The battery of a tracked mower should sit as low as it can. This part holds it below the frame's top plate.

- The battery is 420 × 300 mm in plan and weighs 42 kg; allow for jolts of three times its weight.
- The top plate has an opening of 430 × 310 mm, and the part is welded to the plate's underside round it.
- The battery's underside comes 74 mm below the plate's underside. It rests on two foam pads, each 60 × 280 mm and squeezed to 7 mm.
- Mower motors rise on both sides of the part; their nearest faces are 332 mm apart, centred on it.
- Rain may get in, and must not stay.
- 100 are needed a year.

Battery and pads need a floor 81 mm below the plate, and the jolts put about 1.24 kN on it. An open box does this. At 100 a year I cut it from one sheet of 3 mm S355 and fold up four walls, which needs no press tool.

The inside is 430 × 310 mm, flush with the opening, so the battery has 5 mm all round and nothing to catch on as it is lowered. Outside, the box is 316 mm wide, which leaves 8 mm to the motors on each side.

The bends have an inside radius of 6 mm. The pads lift the battery 7 mm, so its lower edges clear them.

Where two bends meet, the sheet would tear or bulge. A round relief of 4 mm radius at each corner of the floor prevents that, and the four openings also drain the well at its lowest points.

The part in FreeCAD (millimetres):

```python
"""Battery well. The origin is the middle of the floor's upper face, z points up, and the top plate's underside lies at z = 81. FRAME_TOP and WELL_FLOOR are heights above the ground."""

import FreeCAD as App
import Part
from FreeCAD import Vector

SKIN = 3
SHEET = 4
BEND = 2  # inside radius of a bend, in thicknesses
FRAME_TOP = 405
FRAME_UNDER = FRAME_TOP - SHEET
WELL_L = 430
WELL_W = 310
WELL_FLOOR = 320


def fold(sheet, a, b, angle, t, bend=BEND):
    """Makes a bend along the edge a to b of a sheet that lies on that placement, with its metal to the left. Gives the bend and the placement of the flange: x from b to a, y away from the bend."""
    start, end, up = sheet.multVec(a), sheet.multVec(b), sheet.Rotation.multVec(Vector(0, 0, 1))
    centre = end + up * ((bend + 1) * t if angle > 0 else -bend * t)
    axis = (start - end) * (1 if angle > 0 else -1)
    profile = Part.Face(Part.makePolygon([start, end, end + up * t, start + up * t, start]))
    solid = profile.revolve(centre, axis, abs(angle))
    turn = App.Rotation(axis, abs(angle))
    root, across, normal = centre + turn.multVec(end - centre), start - end, turn.multVec(up)
    return solid, App.Placement(root, App.Rotation(across, normal.cross(across), normal, "ZXY"))


def make_battery_well():
    x, y, r = WELL_L / 2 - BEND * SKIN, WELL_W / 2 - BEND * SKIN, 4
    floor, height = App.Placement(Vector(0, 0, -SKIN), App.Rotation()), FRAME_UNDER - WELL_FLOOR - BEND * SKIN
    corners = [Vector(-x, -y, 0), Vector(x, -y, 0), Vector(x, y, 0), Vector(-x, y, 0)]
    part = Part.makeBox(2 * x, 2 * y, SKIN, Vector(-x, -y, -SKIN))
    for corner in corners:
        part = part.cut(Part.makeCylinder(r, SKIN, floor.multVec(corner)))  # corner reliefs, which also drain it
    walls = []
    for a, b in zip(corners, corners[1:] + corners[:1]):
        relief, width = (b - a).normalize() * r, (b - a).Length - 2 * r
        bend, plane = fold(floor, a + relief, b - relief, 90, SKIN)
        points = [(0, 0), (width, 0), (width + 9, 9), (width + 9, height), (-9, height), (-9, 9), (0, 0)]
        outline = Part.makePolygon([Vector(u, v, 0) for u, v in points])
        flange = Part.Face(outline).extrude(Vector(0, 0, SKIN))
        walls += [bend, flange.transformed(plane.toMatrix())]
    return part.multiFuse(walls).removeSplitter()


result = make_battery_well()
Part.show(result)
```
